Bolted to the side of a robot's wrist drum, this part is the journal on which the tool's housing turns, and at the same time the bearing sleeve for a fast shaft through its middle. From the wrist centre along the bend axis, the drum's face lies at 50 mm with a Ø65 hole, six M6 threads on a 77 circle and an O-ring of Ø86 bore; outside, the part carries a 100 x 125 x 13 bearing from 71 to 84 and the lip of a Ø100 shaft seal between 59 and 69; inside, it holds two 20 x 47 x 14 bearings, at 46 to 60 and 80 to 94, and a spur wheel turns from 99.5 on. With the tool held sideways the journal bears up to 4 kN; 300 are needed a year.

Shaft and housing turn about the same line, so all three bearing seats must be concentric. One piece turned from C45 bar gives that: the seats are ground in one holding.

A spigot 10 mm long centres it in the drum's Ø65 hole and takes the side load. The outer bearing's inner ring sits tight on Ø100 against a shoulder at 84 mm. The same diameter continues under the seal, and an 8 mm cone at the drum end opens the lip as the part is pushed in. Plain C45, at about 200 HB, is too soft for the lip, which wants 45 HRC or more. So the Ø100 is induction-hardened to 50 to 55 HRC, 1 to 2 mm deep; the screw holes lie 8 mm under it. The heat distorts the piece a little, so all three bearing seats are ground after it. The ring is 0.03 mm tight and has to cross the seal's track, which it would score if pressed on cold. So it goes on at 100 °C, about 0.09 mm wider.

Inside, a rib of Ø41 keeps the two small bearings 20 mm apart. The six M6 x 45 screws pass lengthwise through the wall, with heads sunk 10 mm so that they stay below the end face at 94. Their holes lie inside the O-ring, so grease can't leave along them.

CAD program (CadQuery, mm):

```python
"""Far cartridge."""

import cadquery as cq

CLEARANCE = {3: 3.4, 4: 4.5, 5: 5.5, 6: 6.6, 8: 9, 10: 11, 12: 13.5, 16: 17.5, 20: 22}
COUNTERBORE = {5: 10, 6: 11, 8: 15, 10: 18, 12: 20, 16: 26, 20: 33}
GRIPS = ((42, 0.012), (80, 0.02), (180, 0.03))  # up to each diameter, a shaft is this much over a bearing's bore (k5 to m5), and a housing under its outside (N6)
SLIP = 0.04  # a spigot or sliding shaft is this much under its bore
FLOAT = 0.02
LEAD_IN = 0.8  # chamfer on turned edges and on the mouths of seats
SEAL_LEAD, SEAL_LEAD_L = 2.75, 8  # the cone that opens a shaft seal's lip, ISO 6194


def interference(d):
    return next(grip for most, grip in GRIPS if d <= most)


def free(d):
    """The bore that a bearing of that outside diameter slides in."""
    return d + FLOAT


DRUM_Y = 50
FAR_HOLE_D = 65
FAR_BEARING_Y = 71
CROSS_BEARINGS_Y = (46, 80)


def easy(d):
    """The radius of a shaft or spigot that slides into a bore of that size."""
    return (d - SLIP) / 2


def seated(d):
    """The radius of a shaft under a bearing, key and hub."""
    return (d + interference(d)) / 2


CROSS_SEAT_R = free(47) / 2
FAR_SPIGOT_Y = 40
INNER_Y, OUTER_Y = CROSS_BEARINGS_Y[0] + 14, CROSS_BEARINGS_Y[1] + 14
# The diameter of 100 is induction-hardened to 50 to 55 HRC for the seal's lip, before the bearing seats are ground.
FAR_CARTRIDGE = [
    (CROSS_SEAT_R, FAR_SPIGOT_Y + LEAD_IN),
    (CROSS_SEAT_R + LEAD_IN, FAR_SPIGOT_Y),
    (easy(FAR_HOLE_D) - LEAD_IN, FAR_SPIGOT_Y),
    (easy(FAR_HOLE_D), FAR_SPIGOT_Y + LEAD_IN),
    (easy(FAR_HOLE_D), DRUM_Y),
    (seated(100) - SEAL_LEAD, DRUM_Y),
    (seated(100), DRUM_Y + SEAL_LEAD_L),
    (seated(100), FAR_BEARING_Y + 13),
    (53.5 - LEAD_IN, FAR_BEARING_Y + 13),
    (53.5, FAR_BEARING_Y + 13 + LEAD_IN),
    (53.5, OUTER_Y - LEAD_IN),
    (53.5 - LEAD_IN, OUTER_Y),
    (CROSS_SEAT_R + LEAD_IN, OUTER_Y),
    (CROSS_SEAT_R, OUTER_Y - LEAD_IN),
    (CROSS_SEAT_R, CROSS_BEARINGS_Y[1]),
    (20.5 + LEAD_IN, CROSS_BEARINGS_Y[1]),
    (20.5, CROSS_BEARINGS_Y[1] - LEAD_IN),
    (20.5, INNER_Y + LEAD_IN),
    (20.5 + LEAD_IN, INNER_Y),
    (CROSS_SEAT_R, INNER_Y),
]  # two bearings 6204

result = (
    cq.Workplane("XZ")
    .polyline(FAR_CARTRIDGE)
    .close()
    .revolve(360, (0, 0, 0), (0, 1, 0))
    .copyWorkplane(cq.Workplane("XY", origin=(0, 0, OUTER_Y)))
    .polarArray(38.5, 30, 360, 6)
    .cboreHole(CLEARANCE[6], COUNTERBORE[6], 10)
)
```
